Please design the contact that taps one phase bar when our plug is pushed onto a dead bus duct. It carries 60 A, and must stand a 10 kA fault.

It sits on the rear face of a flat copper strap, 14 mm wide, with two 3.1 mm holes 7 mm apart in line with the bar. Measure from that face toward the duct. The duct's face is at 21.5 mm, and contact must be made at least 30 mm behind it. Nothing may reach beyond 67 mm, or the phases would meet their bars too soon after earth.

The bar is 6.35 mm thick, edge on, and can arrive 2.5 mm off centre. The contact must grip both its sides, and do so again after the plug has been moved.

Round its root is a moulded well that leaves 9.2 mm either side of centre across the bar and 8.7 mm along it. Indoor, dry. 4,500 a year.

This part has to be a conductor and a spring at once, so it is beryllium copper: mill-hardened 1.6 mm strip, laser cut, formed on a multi-slide and silver plated for the contact faces.

It is a U, 16 mm wide, with its flat base on the strap. The legs start 16.4 mm apart over their outsides, which fits the well, and lean in until they touch at 55 mm. The program draws them 0.02 mm apart there, since a solid can't touch itself. That puts the contact more than 30 mm behind the duct's face.

The bar pushes each leg out by 6.35 / 2 = 3.2 mm if it is on centre. As a cantilever 53 mm long, a leg then sees about 1.5 × 128,000 × 1.6 × 3.2 / 53² = 350 MPa. A bar 2.5 mm off centre pushes the near leg 5.7 mm, for about 620 MPa, which strip of temper TM04, yielding at about 750 MPa, takes elastically.

The far leg then moves 0.7 mm and presses with 9.5 N, against 45 N on centre. This is why the legs touch at rest. With a 1 mm gap between them, the far leg would move only 0.2 mm and press with 2.5 N. An ordinary forming error takes that away, and the stab would not surely grip both sides of such a bar. With legs that touch, an error of 0.2 mm costs 3 N of the 9.5 N.

A plastic peg between the legs, below where they touch, parts them in the plating bath, so that silver reaches the contact faces.

Beyond the touching faces the lips splay by 33 degrees each to a 12.2 mm mouth. A bar can be (12.2 − 6.35) / 2 = 2.9 mm off centre and still enter; with 30 degrees it could be only 2.4 mm off. The tips end at 66.2 mm.

Two legs give 2 × 16 × 1.6 = 51 mm², or 1.2 A/mm². Fault current runs the same way in both, so it draws them onto the bar.

The part in build123d (millimetres):

```python
"""Stab."""

from math import cos, radians, sin
from build123d import *

RIVET_HOLE = 3.1
STAB_T, CONTACT_FOOT, CONTACT_RIVETS = 1.6, 16, (-3.5, 3.5)


def polar(r, angle, origin=(0, 0)):
    return origin[0] + r * cos(radians(angle)), origin[1] + r * sin(radians(angle))


def outline(*points):
    """A face through (x, y) or (x, y, corner radius)."""
    with BuildSketch() as face:
        Polygon(*[p[:2] for p in points])
        for x, y, r in (p for p in points if len(p) == 3):
            fillet(face.vertices().sort_by_distance((x, y, 0))[0], r)
    return face.face()


def panel(x0, x1, y0, y1, *radius):
    (x0, x1), (y0, y1) = sorted((x0, x1)), sorted((y0, y1))
    return outline(*[(x, y, *radius) for x, y in ((x0, y0), (x1, y0), (x1, y1), (x0, y1))])


def discs(d, points):
    return [Pos(*p) * Face(Wire.make_circle(d / 2)) for p in points]


def strip(t, *points):
    """The section of a bent strip: its middle runs through (x, y) or (x, y, inside radius)."""
    at = [Vector(p[:2]) for p in points]
    normals = [(b - a).normalized().rotate(Axis.Z, 90) for a, b in zip(at, at[1:])]
    sides = {1: [], -1: []}
    for p, v, m, n in zip(points, at, normals[:1] + normals, normals + normals[-1:]):
        for side, corners in sides.items():
            corner = v + (m + n) * (side * t / 2 / (1 + m.dot(n)))
            corners.append((corner.X, corner.Y, *[r + t * (m.cross(n).Z * side < 0) for r in p[2:]]))
    return outline(*sides[-1], *sides[1][::-1])


def both_sides(*half):
    return [(-p[0], *p[1:]) for p in half[::-1]] + list(half)


def pad(faces, z0, z1, taper=0, mode=Mode.ADD):
    """Extrudes faces from z0 to z1 in the part being built; with a taper they narrow toward z1."""
    for face in faces if isinstance(faces, list) else faces.faces():
        solid = extrude(face, abs(z1 - z0), dir=(0, 0, 1), taper=taper, mode=Mode.PRIVATE)
        add(Pos(0, 0, z0) * (solid if z1 > z0 else solid.mirror(Plane.XY)), mode=mode)


def pocket(faces, z0, z1, taper=0):
    pad(faces, z0, z1, taper, Mode.SUBTRACT)


t = STAB_T
width = CONTACT_FOOT
side = 8
throat = 55
gap = 0.02  # the legs touch at rest; drawn a hair apart, since a solid can't touch itself
lip = 11

r, neck = 2 * t, (gap + t) / 2
leaf = [(side, t / 2, r), (neck, throat - 1.5, r), (neck, throat + 1.5, r), polar(lip, 57, (neck, throat + 1.5))]
with BuildPart() as contact:
    extrude(Plane.YZ * strip(t, *both_sides(*leaf)), width / 2, both=True)
    if width < CONTACT_FOOT:
        pad(panel(-CONTACT_FOOT / 2, CONTACT_FOOT / 2, -3.8, 3.8, 1), 0, t)
    pocket(discs(RIVET_HOLE, [(x, 0) for x in CONTACT_RIVETS]), 0, t)

result = contact.part
```
